A robot thumb's last segment, 16 mm wide, needs a soft gripping surface that works for a flat press as well as for a pinch with the very tip. Measured from its joint, the hard core has a flat belly 6.5 mm below the joint's axis, which the 6.5 mm rounding of the segment's long edges leaves 12.4 mm wide, free from 8 mm on, then a 7 mm radius up to a flat end face at 26.5 mm, and the finished segment may be 30 mm long; a pulley's 2 mm axle hole, which slants out 20 to 22 mm from the joint, where the radius begins, has to be covered. Contact forces reach about 9 N, indoors, on 100 hands a year.

A flat piece of sheet would cover the belly but leave the tip hard, so the pad has to wrap round the end. That calls for a moulded part. A small compression mould is affordable at 100 a year, and NBR stands up to handling and oily objects.

The pad is 2 mm thick under the belly and round the 7 mm corner, where its outside follows a 9 mm radius about the same centre. The segment becomes 28.5 mm long. Up the end face the rubber thins out to nothing, so no edge stands up at the back to be peeled off. At the joint end it starts with a slope for the same reason. The long edges are rounded by 6.5 mm like the rest of the segment, so the full 2 mm lie only along the middle 3 mm of the width, and the rubber thins out to nothing at both sides of the belly.

Belly and end face stand at a right angle, so the mould opens at 45° between them and neither face is undercut. The pad is bonded on and covers the axle's hole.

The model, in build123d:

```python
"""Thumb pad."""

from build123d import *

FINGER_W = 16
BACK_Z = 9.5
FINGER_EDGE = 6.5
NOSE_R = 9
TIP_PAD_T = 2
TIP_MOUTH = 8
THUMB_TIP_L = 28.5


def outline(corners):
    """A face through corners (u, v) or (u, v, radius)."""
    face = Face(Wire.make_polygon([c[:2] for c in corners]))
    if face.normal_at().Z < 0:
        return outline(corners[::-1])
    for u, v, *radius in corners:
        if radius and radius[0]:
            face = face.fillet_2d(radius[0], [face.vertices().sort_by_distance((u, v, 0))[0]])
    return face


def tip_form(length):
    """The outside of a tip with its rubber."""
    with BuildPart() as form:
        with BuildSketch(Plane.XZ), Locations((0, BACK_Z - NOSE_R)):
            SlotOverall(2 * length, 2 * NOSE_R)
        extrude(amount=FINGER_W / 2, both=True)
        fillet(form.edges().filter_by(Plane.XZ), FINGER_EDGE)
    return form.part


TIP_BELLY = BACK_Z - 2 * NOSE_R + TIP_PAD_T


def tip_nose(length, top=2 * BACK_Z):
    """Where the nylon ends under the rubber."""
    return [(length - TIP_PAD_T, TIP_BELLY, NOSE_R - TIP_PAD_T), (length - TIP_PAD_T, top, 0)]


TIP_PAD = Rot(0, 135, 0)  # the frame of a tip's pad, with z the way it leaves its mould
length = THUMB_TIP_L

form, own, under = tip_form(length), TIP_PAD.inverse(), TIP_BELLY - 2 * TIP_PAD_T
side = [(TIP_MOUTH, TIP_BELLY), *tip_nose(length), (2 * length, 2 * BACK_Z), (2 * length, under), (TIP_MOUTH + 2.4 * TIP_PAD_T, under)]
with BuildPart() as pad:
    add(own * form)
    extrude(own * (Plane.XZ * outline(side)), FINGER_W, both=True, mode=Mode.INTERSECT)

result = pad.part
```
